- The cross shaft in a two-blade helicopter head. Both blade grips pivot on it and pull on its ends.
- Datum: its middle. Each side carries the same parts:
  - a rubber damper, 10 mm bore, from 13 to 20 mm;
  - a shim, then a ball bearing of 10 mm bore, from 21 to 26 mm;
  - a thrust bearing of 9 mm bore, from 40 to 47 mm;
  - a shim, then a ball bearing of 9 mm bore, from 48 to 54 mm.
- A washer must hold each stack at 54 mm. Everything slides on from the ends.
- Pull: 3.05 kN outward at each end, at 1,800 rpm, with bending that changes every turn.
- Dry, -10 to 40 °C.
- 100 a year.

The pull passes from each grip through its thrust bearing and washer into the spindle's end, so the ends decide the strength. Each has an M6 thread 16 mm deep for the washer's screw. Around it the 9 mm end keeps 35 mm² of steel, which carries 3.05 kN at 86 MPa.

Bending in every turn calls for a tough steel and no sharp steps. I use 42CrMo4 hardened to 34 HRC. The 10 mm middle, 68 mm long, runs into the 9 mm ends over tapers 4 mm long, which lie in the free space between the bearings. The smaller ends let the outer bearings slide on.

The total length of 108 mm brings each end face level with its bearing stack. The part is turned, hardened, then ground to size between centreless wheels. Fatigue life is still to be tested.

CAD program (build123d, mm):

```python
"""Spindle. It lies along z with one end at z = 0; its middle, the brief's datum, is at z = 54."""

import math
from itertools import accumulate
from build123d import *

PITCH = {2: 0.4, 3: 0.5, 4: 0.7, 5: 0.8, 6: 1}
EDGE = 0.3
GRIP_BEARING = (10, 19, 5)
OUTER_BEARING, GRIP_THRUST, THRUST_SHIM = (9, 20, 6), (9, 19.8, 7), (9.1, 12.5, 1)  # 699, F9-20M
GRIP_R = 21
GRIP_WEB = 14
THRUST_R = GRIP_R + GRIP_BEARING[2] + GRIP_WEB
STACK_R = THRUST_R + GRIP_THRUST[2] + THRUST_SHIM[2] + OUTER_BEARING[2]
SPINDLE_STEP, SPINDLE_THREAD = (34, 4), 16  # where the spindle starts to taper to its ends, and over what length
SPINDLE_END = (OUTER_BEARING[0], STACK_R - sum(SPINDLE_STEP))
SPINDLE = ([SPINDLE_END, (OUTER_BEARING[0], GRIP_BEARING[0], SPINDLE_STEP[1]), (GRIP_BEARING[0], 2 * SPINDLE_STEP[0]), (GRIP_BEARING[0], OUTER_BEARING[0], SPINDLE_STEP[1]), SPINDLE_END], [])


def outline(corners, plane=Plane.XY):
    """A sketch through corners (u, v) or (u, v, radius)."""
    if sum(a[0] * b[1] - b[0] * a[1] for a, b in zip(corners, corners[1:] + corners[:1])) < 0:
        corners = corners[::-1]
    with BuildSketch(plane) as sketch:
        Polygon(*[c[:2] for c in corners], align=None)
        for u, v, *radius in corners:
            if radius and radius[0]:
                fillet(sketch.vertices().sort_by_distance((u, v, 0))[0], radius[0])
    return sketch.sketch


def length_of(turned):
    return sum(step[-1] for step in turned[0])


def half_section(turned, edge=EDGE):
    """Corners (r, z) of a turned piece, up the outside and down the inside, with its outer edges chamfered."""
    chains = []
    for steps in turned[0], turned[1] or [(0, length_of(turned))]:
        ends = [0, *accumulate(step[-1] for step in steps)]
        chains.append([p for step, a, b in zip(steps, ends, ends[1:]) for p in (Vector(step[0] / 2, a), Vector(step[-2] / 2, b))])
    ring = chains[0] + chains[1][::-1]
    ring = [p for k, p in enumerate(ring) if (p - ring[k - 1]).length > 1e-6]
    out = []
    for a, p, b in zip(ring[-1:] + ring, ring, ring[1:] + ring[:1]):
        u, v = p - a, b - p
        outer = p in chains[0] or p in (chains[1][0], chains[1][-1])
        square = outer and p.X > 0 and u.normalized().cross(v.normalized()).Z > 0.99 and min(u.length, v.length) > 2.6 * edge > 0
        out += [p - u.normalized() * edge, p + v.normalized() * edge] if square else [p]
    return [(round(p.X, 4), round(p.Y, 4)) for p in out]


def section(turned, edge=EDGE):
    return outline(half_section(turned, edge), Plane.XZ)


def on(origin, z_dir=(0, 0, 1), x_dir=None):
    """The place whose z axis points that way."""
    return Plane(origin, x_dir=x_dir, z_dir=z_dir).location


def sink(places, corners):
    """Takes a round hole of that half section out of the piece at each place; the place's z axis points out of the face."""
    cutter = Solid.revolve(Face(Wire.make_polygon([(r, 0, z) for r, z in corners])), 360, Axis.Z)
    add([cutter.moved(place) for place in places], mode=Mode.SUBTRACT)


def tapped(places, d, depth):
    """A blind thread, with the tap drill's run-out and point under it."""
    core, floor = (d - PITCH[d]) / 2, depth + 3 * PITCH[d]
    sink(places, [(0, 0), (d / 2, 0), (d / 2, -depth), (core, -depth), (core, -floor), (0, -floor - core * math.tan(math.radians(20)))])


with BuildPart() as piece:
    revolve(section(SPINDLE), Axis.Z)
    tapped([on((0, 0, 0), (0, 0, -1)), on((0, 0, length_of(SPINDLE)))], 6, SPINDLE_THREAD)

result = piece.part
```
